Four motors, four lamps and a circuit board hang from this top half of a toy quadcopter's body. Sizes in mm from the floor under its centre; x nose, y left.

- Motors: Ø7 cans, tops at z 21, upright at (±32, ±32), inserted from below. Each pulls up 0.27 N and twists 1.7 mN m. Propeller hubs start at z 22.2 on Ø1 shafts.
- Lower half: seam z 11.5, dipping to z 8 ahead of x 12.4 and at the flanks; arms 6 wide, pods 12.4. Ø2.6 sockets, floors at z 10.7, 7 outboard and 18.3 inboard of each motor; at z 7.4 at (19.5, 0), (−2, ±12.6).
- Ø1.2 screws from below.
- Board: top z 14.5; screws (±8.3, 0), Ø1.6 holes (1, 8.2), (0, −8.2); aerial to z 17.6.
- Lamps: Ø3, flange tops z 12.1, 6.6 inboard of motors.
- Two Ø1.2 leads, y ±1.5, leaving at the tail; four wires per arm.
- Cell under the board: 20 wide, top z 10.5, slides out at the tail. The lower half's two straps over it reach z 12.1.
- 200,000 yearly.

The hard part is stopping a smooth can from turning in its seat. Each motor gets a sleeve with a 6.90 mm bore, tightest over its top 2 mm and slotted into four fingers. The slot along the arm, about 2.6 mm wide, also parts the cap, so the halves spring. At an estimated 2 N a finger and a friction of 0.3 they hold 8 mN m against 1.7; this needs testing hot. The 0.8 mm cap takes the thrust and stays 0.4 mm below the hub.

ABS is springy enough for this, and takes thread-forming screws in 0.9 mm pilots. It is injection moulded without slides: the sleeve slots open upwards, and the bosses point down.

Spigots of 2.4 mm key into the lower half. Two pins place the board, and a comb above its tail holds the leads. Lamps sit in 3.1 mm seats, 0.1 mm loose, and are glued there by their flanges. Toothed combs in each arm keep the wires off the seam. The canopy's inside reaches z 19, clear of the aerial.

The part in FreeCAD (millimetres):

```python
"""Upper shell."""

import math

import FreeCAD as App
import Part
from FreeCAD import Vector

span = 64.0  # from shaft to shaft
reach = span / math.sqrt(2)
wall, limb_wall, rib = 1.0, 0.9, 0.8
draft = 1.0
chine_z = 8.0
keel_z = 9.2
seam_z = 11.5
lid_z = 14.4
crown_z = 20.0
limb_stations = (-3.0, -5.5, -8.0, -11.0, -14.0)
limb_root = 13.0 - reach
cage_rows = [
    (0.0, 4.2, 3.7, 2.2, 0.8, 0.7, 0.7, 0.7),
    (0.8, 5.0, 4.3, 3.0, 1.1, 0.9, 0.8, 0.8),
    (4.0, 5.7, 4.7, 3.7, 1.8, 1.2, 1.0, 0.9),
    (7.0, 6.7, 5.2, 4.2, 2.6, 1.6, 1.2, 1.0),
    (keel_z, 8.1, 5.8, 4.8, 3.5, 2.4, 1.6, 1.3),
    (10.1, 8.6, 6.0, 5.1, 3.9, 3.0, 2.4, 2.3),
    (10.8, 8.9, 6.1, 5.3, 4.1, 3.3, 2.9, 2.8),
    (seam_z, 9.1, 6.2, 5.4, 4.2, 3.4, 3.05, 3.0),
    (lid_z, 9.5, 6.5, 5.7, 4.5, 3.7, 3.35, 3.3),  # these rows shape the lower half; the lid takes only the one at seam_z
]
lid_rows = [
    cage_rows[-2],
    (12.4, 9.0, 6.1, 5.3, 4.1, 3.3, 2.95, 2.9),
    (13.5, 8.6, 5.7, 4.9, 3.7, 3.0, 2.65, 2.6),
    (lid_z, 7.8, 5.0, 4.2, 2.9, 2.2, 1.75, 1.7),
]
sleeve_d, sleeve_cap, sleeve_hole_d = 8.7, 0.8, 3.0
sleeve_grip_l = 2.0
sleeve_slots = (2.6, 1.8)  # along the arm and across it
keeper_offset, keeper_slot, keeper_z, keeper_lead = 4.0, 1.0, 13.1, 0.3
chine = [(17.2, 0), (17.1, 4.4), (16.7, 8.0), (15.1, 10.2), (12.1, 12.1), (8.3, 13.7), (3, 15.3), (-2.5, 14.8), (-7.7, 13.4), (-12.9, 11.9), (-17.4, 8.9), (-22.4, 6.1), (-26.8, 3.5), (-28.8, 0)]
chin = [(23.8, 0), (22.8, 2.6), (21.6, 5.0), (18.8, 7.0), (15.6, 9.0), (12.0, 7), (11.0, 0)]
canopy_rows = [  # above the seam
    (chine_z, [*chin[:4], (15.4, 9.9), *chine[4:10], (-17, 9.2), (-21.5, 6.0), (-25, 3.0), (-26, 0)]),
    (seam_z, [(21.2, 0), (20.4, 2.3), (19.0, 4.4), (17.1, 6.6), (14.8, 9.4), (11.9, 11.8), (8.1, 13.0), (3, 13.3), (-2.5, 13.5), (-7.6, 13.1), (-12.7, 11.7), (-16.8, 9.0), (-21.2, 5.8), (-24.6, 2.8), (-25.6, 0)]),
    (15.5, [(17.2, 0), (16.9, 2.0), (15.9, 3.9), (14.3, 5.9), (12.3, 7.9), (10.3, 10.2), (7.1, 11.8), (2.5, 12.1), (-2.5, 12.1), (-7.1, 11.7), (-11.5, 10.3), (-15.4, 7.9), (-18.8, 5.0), (-21.6, 2.4), (-22.5, 0)]),
    (18.3, [(12.2, 0), (11.9, 1.4), (11.3, 2.8), (10.3, 4.1), (9.0, 5.4), (7.1, 6.5), (4.7, 7.3), (1.5, 7.8), (-2.2, 7.9), (-5.5, 7.5), (-8.6, 6.5), (-11.5, 5.1), (-14.0, 3.3), (-15.8, 1.6), (-16.4, 0)]),
    (crown_z, [(5.6, 0), (5.4, 0.6), (5.1, 1.1), (4.5, 1.7), (3.8, 2.2), (2.8, 2.6), (1.7, 2.9), (0.2, 3.1), (-1.5, 3.1), (-3.0, 3.0), (-4.4, 2.6), (-5.7, 2.0), (-6.8, 1.3), (-7.6, 0.6), (-7.8, 0)]),
]
cheek_dip = ((-6.0, 6.2), (-7.8, 8.6))
nose_dip, nose_dip_x = (8.4, 10.0), 12.4
cell_size = (30.0, 20.0, 7.5)
bay_play = 0.3
bay_half = cell_size[1] / 2 + bay_play
short_screw, long_screw = 3.5, 4.0  # 2.7 and 3.1 of thread in the boss
pilot_d = 0.9
pilot_spare = 0.5
boss_d = 2.8
spigot_d = 2.4
limb_screws = [(-18.3, 0), (7.0, 0)]
keepers = [limb_screws[0][0] + way * keeper_offset for way in (1, -1)]
limb_seat_z = 9.9
limb_pad_z = 10.7
body_screws = [(19.5, 0), (-2.0, 12.6), (-2.0, -12.6)]
body_seat_z, body_pad_z = 6.5, 7.4
board_z, board_t = 13.7, 0.8
board_screws = [(8.3, 0), (-8.3, 0)]
board_posts = [(1.0, 8.2), (0, -8.2)]  # one is set forward, so the board goes in one way only
post_d = 1.4
board_pilot_l = 4.4
power_pad = (-12.8, 1.5)
comb_x, comb_grip, comb_gap = -15.4, 0.2, 0.1
notch_at, notch_turn, notch_size = (-22.7, 3.4), 143, (7.0, 5.0, 2.3)  # the leads leave the canopy here, above the cell's way
motor_d = 7.0
motor_l = 20.0
ledge_z, ledge_play = 0.8, 0.2  # the can is pressed up to the sleeve's cap; the lower half's ledge under it is clear
motor_z = ledge_z + ledge_play
motor_grip = 0.1
motor_top = motor_z + motor_l
lamp_flange = (3.8, 1.0)
lamp_x, lamp_z, lamp_seat_d, lamp_boss_d = -6.6, 11.1, 3.1, 5.0
lead_d = 1.2
slope = math.tan(math.radians(draft))
pods = [  # front left, rear left, rear right, front right
    App.Placement(Vector(reach * math.cos(math.radians(a)), reach * math.sin(math.radians(a)), 0), App.Rotation(Vector(0, 0, 1), a))
    for a in (45, 135, 225, 315)
]


def eased(rows, count=14):
    """Rows at even steps, on curves that pass through the given ones and never overshoot them."""
    steps = [math.hypot(b[0] - a[0], max(abs(v - u) for u, v in zip(a[1:], b[1:]))) for a, b in zip(rows, rows[1:])]
    rates = [[(v - u) / h for u, v in zip(a, b)] for a, b, h in zip(rows, rows[1:], steps)]
    slopes = [rates[0], *([2 * p * q / (p + q) if p * q > 0 else 0 for p, q in zip(a, b)] for a, b in zip(rates, rates[1:])), rates[-1]]
    out = []
    for i in range(count):
        s, k = i * sum(steps) / (count - 1), 0
        while k < len(steps) - 1 and s > steps[k]:
            s, k = s - steps[k], k + 1
        t, h = s / steps[k], steps[k]
        out.append([(1 + 2 * t) * (1 - t) ** 2 * a + t * (1 - t) ** 2 * h * p + t * t * (3 - 2 * t) * b + t * t * (t - 1) * h * q
                    for a, b, p, q in zip(rows[k], rows[k + 1], slopes[k], slopes[k + 1])])
    return out


def levels(rows, count=14):
    """(height, half outline) at even steps."""
    return [(r[0], list(zip(r[1::2], r[2::2]))) for r in eased([(z, *(v for p in half for v in p)) for z, half in rows], count)]


def between(low, high, shares):
    """Half outlines that lie a share of the way from low to high."""
    return [(z, [(a + f * (c - a), b + f * (d - b)) for (a, b), (c, d) in zip(low, high)]) for z, f in shares]


def limb_outlines(rows):
    return [(z, [(tip, 0), (0.86 * tip, 0.39 * wide), (0.50 * tip, 0.81 * wide), (0.5, wide), *zip(limb_stations, halves)]) for z, tip, wide, *halves in rows]


def hollowed(rows, thick, z0, z1, narrowest=0.0):
    """The half outlines of the room behind a wall, from z0 to z1: as far as a ball of the wall's thickness leaves it free."""
    fine, out = levels(rows, 160), []

    def outline(z):
        k = min(max(sum(level < z for level, _ in fine), 1), len(fine) - 1)
        (za, low), (zb, high) = fine[k - 1], fine[k]
        return between(low, high, [(z, (z - za) / (zb - za))])[0][1]

    for n in range(16):
        z = z0 + (z1 - z0) * n / 15
        ball = [(outline(z + thick * math.sin(k / 20)), thick * math.cos(k / 20)) for k in range(-31, 32)]
        half, inner = outline(z), []
        for i, (x, y) in enumerate(half):
            before = half[i - 1] if i else (half[1][0], -half[1][1])
            after = half[i + 1] if i + 1 < len(half) else (x - 1, y) if y else (before[0], -before[1])
            nx, ny, _ = Vector(after[1] - before[1], before[0] - after[0], 0).normalize()
            px, py = min(((near[i][0] - nx * step, near[i][1] - ny * step) for near, step in ball), key=lambda p: p[0] * nx + p[1] * ny)
            inner.append((px, max(py, narrowest + (z - z0) * slope) if y else 0))
        out.append((z, inner))
    return out


def paces(stack):
    """Spline parameters that all sections of one loft share."""
    half, run = stack[len(stack) // 2][1][::-1], [0.0]
    for a, b in zip(half, half[1:]):
        run.append(run[-1] + math.dist(a, b))
    return run + [2 * run[-1] - s for s in run[-2::-1]]


def round_trip(z, half):
    return [Vector(x, -y, z) for x, y in half[:0:-1]] + [Vector(x, y, z) for x, y in half]


def clamped_spline(points, knots, start, end):
    """The cubic spline that passes the points at the knots and has the given derivatives at its ends."""
    last = len(points) - 1
    h = [b - a for a, b in zip(knots, knots[1:])]
    chords = [(b - a) * (1 / s) for a, b, s in zip(points, points[1:], h)]
    shares, rates = [0.0], [start]
    for i in range(1, last):
        pivot = 2 * (h[i - 1] + h[i]) - h[i] * shares[-1]
        right = (chords[i - 1] * h[i] + chords[i] * h[i - 1]) * 3
        rates.append((right - rates[-1] * h[i]) * (1 / pivot))
        shares.append(h[i - 1] / pivot)
    rates.append(end)
    for i in range(last - 1, 0, -1):
        rates[i] = rates[i] - rates[i + 1] * shares[i]
    poles = [points[0], points[0] + start * (h[0] / 3)]
    for i in range(1, last):
        poles.append(points[i] + rates[i] * ((h[i - 1] + h[i]) / 3) + rates[i + 1] * (h[i - 1] / 3) - chords[i] * h[i - 1])
    poles += [points[-1] - end * (h[-1] / 3), points[-1]]
    curve = Part.BSplineCurve()
    curve.buildFromPolesMultsKnots(poles, [4] + [1] * (last - 1) + [4], knots, False, 3)
    return curve


def hull(rows):
    """A body through level, closed outlines."""
    stack, wires = levels(rows), []
    for level in stack:
        curve = Part.BSplineCurve()
        curve.interpolate(Points=round_trip(*level)[:-1], PeriodicFlag=True, Parameters=paces(stack))
        wires.append(Part.Wire([curve.toShape()]))
    return Part.makeLoft(wires, True, False, False, 8)


def limb(rows, root):
    """A pod that flows into a straight arm, which ends at root."""
    stack, wires = levels(rows, 24), []
    for z, half in stack:
        points, arm = round_trip(z, half), half[-1][1]
        pod = clamped_spline(points, paces(stack), Vector(1, 0, 0), Vector(-1, 0, 0))
        sides = Part.makePolygon([points[-1], Vector(root, arm, z), Vector(root, -arm, z), points[0]])
        wires.append(Part.Wire([pod.toShape(), *sides.Edges]))
    return Part.makeLoft(wires, True, False, False, 8)


def drafted(d, z0, z1, spot=(0, 0)):
    """A post or a hole that is d across at z0 and widens toward z1."""
    return Part.makeCone(d / 2, d / 2 + abs(z1 - z0) * slope, abs(z1 - z0), Vector(*spot, z0), Vector(0, 0, z1 - z0))


def drafted_block(x0, x1, half, z0, z1):
    """A block from x0 to x1 and half to each side at z0, which narrows toward z1."""
    ends = []
    for z in (z0, z1):
        d = abs(z - z0) * slope
        corners = [(x0 + d, d - half), (x1 - d, d - half), (x1 - d, half - d), (x0 + d, half - d), (x0 + d, d - half)]
        ends.append(Part.makePolygon([Vector(x, y, z) for x, y in corners]))
    return Part.makeLoft(ends, True, True)


def prism(points, way):
    """A closed polygon, extruded."""
    return Part.Face(Part.makePolygon(points + points[:1])).extrude(way)


def both_sides(half):
    return half + [(x, -y) for x, y in half[::-1] if y]


def at_pods(shape):
    return [shape.transformed(pod.toMatrix()) for pod in pods]


def over_seam():
    """All that lies on the upper shell's side of the seam."""
    (rear_low, front_low), (rear_high, front_high) = cheek_dip
    side = Part.makeBox(3 * span, 3 * span, span, Vector(-1.5 * span, -1.5 * span, seam_z))
    dips = []
    for way in (1, -1):
        y = way * (bay_half + 0.5)
        cheek = [(rear_low, chine_z), (front_low, chine_z), (front_high, seam_z), (rear_high, seam_z)]
        dips.append(prism([Vector(x, y, z) for x, z in cheek], Vector(0, way * span / 6, 0)))
    nose = [(-nose_dip[0], chine_z), (nose_dip[0], chine_z), (nose_dip[1], seam_z), (-nose_dip[1], seam_z)]
    dips.append(prism([Vector(nose_dip_x, y, z) for y, z in nose], Vector(span / 4, 0, 0)))
    return side.fuse(dips).removeSplitter()


def upper_skin():
    """Canopy, lids and motor sleeves as one solid."""
    top = motor_top + sleeve_cap
    sleeve = Part.makeCone(sleeve_d / 2, sleeve_d / 2 - 0.08, top - lid_z + 0.5, Vector(0, 0, lid_z - 0.5))
    sleeve = sleeve.makeFillet(0.45, [e for e in sleeve.Edges if e.BoundBox.ZMin > top - 0.01])
    lid = limb(limb_outlines(lid_rows), limb_root - 1).fuse(sleeve)
    return hull(canopy_rows).fuse(at_pods(lid))


def motor_seat():
    """The sleeve's bore: a lead-in, a drafted length, and a straight band that grips the can."""
    r, roof = (motor_d - motor_grip) / 2, lid_z - limb_wall
    profile = [(0, roof - 0.5), (r + 0.3, roof - 0.5), (r + 0.3, roof), (r + 0.09, roof + 0.5), (r, motor_top - sleeve_grip_l), (r, motor_top), (0, motor_top)]
    points = [Vector(x, 0, z) for x, z in profile]
    return Part.Face(Part.makePolygon(points + points[:1])).revolve(Vector(0, 0, 0), Vector(0, 0, 1), 360)


def lead_notch():
    """The power leads' way through the canopy's rim."""
    length, width, height = notch_size[0] / 2, notch_size[1] / 2, notch_size[2] + 0.2
    d = height * math.tan(math.radians(5 * draft))
    notch = Part.makeWedge(-length, 0, -width, d - width, d - length, length, height, width, width - d, length - d)
    notch.rotate(Vector(0, 0, 0), Vector(1, 0, 0), 90)
    notch = notch.makeFillet(rib, [e for e in notch.Edges if e.BoundBox.ZMin > height - 0.01 and e.Length > notch_size[1]])
    notch.rotate(Vector(0, 0, 0), Vector(0, 0, 1), notch_turn)
    notch.translate(Vector(*notch_at, seam_z - 0.2))
    return notch


def lamp_boss():
    """A round boss with a rib to each side."""
    low, ends = lamp_z + lamp_flange[1], []
    for z in (lid_z, low):
        d = (lid_z - z) * slope
        r, w, far = lamp_boss_d / 2 - d, lamp_boss_d / 4 - d, 5 - d
        h = math.sqrt(r * r - w * w)
        edges = []
        for way in (1, -1):
            a, b = Vector(lamp_x + way * w, -way * h, z), Vector(lamp_x + way * w, way * h, z)
            edges.append(Part.Arc(a, Vector(lamp_x + way * r, 0, z), b).toShape())
            edges += Part.makePolygon([b, Vector(lamp_x + way * w, way * far, z), Vector(lamp_x - way * w, way * far, z), Vector(lamp_x - way * w, way * h, z)]).Edges
        ends.append(Part.Wire(edges))
    return Part.makeLoft(ends, True, True)


def side_boss(x, y):
    """A boss that runs outward into the canopy's wall."""
    far, ends = y + math.copysign(5, y), []
    for z in (crown_z, chine_z):
        r = (boss_d + 0.4) / 2 - (crown_z - z) * slope
        out = math.copysign(r, y)
        a, b, c, d = Vector(x + r, far, z), Vector(x - r, far, z), Vector(x - r, y, z), Vector(x + r, y, z)
        ends.append(Part.Wire([
            Part.Arc(a, Vector(x, far + out, z), b).toShape(),
            Part.LineSegment(b, c).toShape(),
            Part.Arc(c, Vector(x, y - out, z), d).toShape(),
            Part.LineSegment(d, a).toShape(),
        ]))
    return Part.makeLoft(ends, True, True)


def upper_room():
    """The inside of the upper shell, with its bosses, seats and ribs left standing."""
    roof = lid_z - limb_wall
    lid = limb(hollowed(limb_outlines(lid_rows), limb_wall, seam_z - 0.2, roof), limb_root - 2)
    lid = lid.fuse(motor_seat())
    x, y = limb_screws[1]
    lid = lid.cut(Part.makeBox(3, spigot_d, 3, Vector(x, y - spigot_d / 2, seam_z - 0.5)))
    # the lamp's boss, tied to both walls
    lid = lid.cut(lamp_boss())
    # the wires' combs
    for x in keepers:
        half = keeper_slot / 2
        tooth = [(keeper_z, half - 0.02), (seam_z + keeper_lead, half), (seam_z, half + keeper_lead), (seam_z, 4), (lid_z, 4)]
        lid = lid.cut(prism([Vector(x - wall / 2, y, z) for z, y in both_sides(tooth)], Vector(wall, 0, 0)))

    room = hull(hollowed(canopy_rows, wall, chine_z - 0.2, crown_z - wall))
    room = room.fuse(at_pods(lid)).fuse(lead_notch())
    # the chin's boss is tied to the nose by a rib; the side bosses are joined to the wall
    x = body_screws[0][0]
    chin_boss = drafted(boss_d, chine_z, lid_z, body_screws[0])
    chin_boss = chin_boss.fuse(drafted_block(x, x + 5, (rib + 0.3) / 2, crown_z, chine_z))
    bosses = [chin_boss] + [side_boss(*spot) for spot in body_screws[1:]]
    # the board's bosses, and two posts that locate it
    bosses += [drafted(boss_d, board_z + board_t, crown_z, spot) for spot in board_screws]
    bosses += [drafted(spigot_d, board_z + board_t, crown_z, spot) for spot in board_posts]
    room = room.cut(bosses)
    # the comb for the power leads
    thick = rib + 0.3
    comb = drafted_block(comb_x - thick / 2, comb_x + thick / 2, power_pad[1] + lead_d / 2 + wall, crown_z, board_z + board_t + comb_gap)
    top = board_z + board_t + lead_d - comb_grip
    low_half = (lead_d + 0.2) / 2
    top_half = low_half - lead_d / math.tan(math.radians(85))
    for side in (1, -1):
        y = side * power_pad[1]
        outline = [(y - low_half, top - lead_d), (y + low_half, top - lead_d), (y + top_half, top), (y - top_half, top)]
        slot = prism([Vector(comb_x - rib, v, z) for v, z in outline], Vector(2 * rib, 0, 0))
        slot = slot.makeFillet(0.3, [e for e in slot.Edges if e.BoundBox.ZMin > top - 0.01 and e.BoundBox.XLength > rib])
        comb = comb.cut(slot)
    return room.cut(comb)


def spigots():
    """The limbs' bosses and the ends of the body's, which reach into the lower shell, and the pins of the board's posts."""
    roof = lid_z - limb_wall
    ends = [Part.makeCylinder(spigot_d / 2, chine_z - body_pad_z + 0.2, Vector(x, y, body_pad_z)) for x, y in body_screws]
    for x, y in limb_screws:
        ends += at_pods(Part.makeCylinder(spigot_d / 2, roof + 0.2 - limb_pad_z, Vector(x, y, limb_pad_z)))
    ends += [drafted(post_d, board_z - 0.3, board_z + board_t + 0.2, spot) for spot in board_posts]
    return ends


def pilots():
    """Blind holes for the screws."""
    holes = []
    for spots, seat_z, deep in ((body_screws, body_seat_z, long_screw + pilot_spare), (board_screws, board_z, board_pilot_l)):
        holes += [drafted(pilot_d - deep * slope, seat_z + deep, seat_z, spot) for spot in spots]
    for x, y in limb_screws:
        holes += at_pods(Part.makeCylinder(pilot_d / 2, short_screw + pilot_spare, Vector(x, y, limb_seat_z)))
    return holes


def upper_openings():
    """The four slots and the shaft's hole of each sleeve, and the lamp's seat: all are open from above."""
    top = motor_top + sleeve_cap + 0.5
    far = (sleeve_d + 1) / 2
    across, along = (sleeve_slots[1] + 0.2) / 2, (sleeve_slots[0] + 0.2) / 2
    cuts = drafted_block(-across, across, far, top, lid_z)
    cuts = cuts.cut(Part.makeCylinder(motor_d / 2 - 0.2, top))
    cuts = cuts.fuse(drafted_block(-far, far, along, top, lid_z))
    cuts = cuts.cut(motor_seat())
    cuts = cuts.fuse([
        drafted(sleeve_hole_d, motor_top, top),
        drafted(lamp_seat_d, lamp_z + lamp_flange[1], lid_z + wall, (lamp_x, 0)),
    ])
    return at_pods(cuts)


shell = upper_skin().common(over_seam())
shell = shell.cut(upper_room())
shell = shell.cut(upper_openings())
shell = shell.fuse(spigots())
shell = shell.cut(pilots())

result = shell.removeSplitter()
Part.show(result)
```
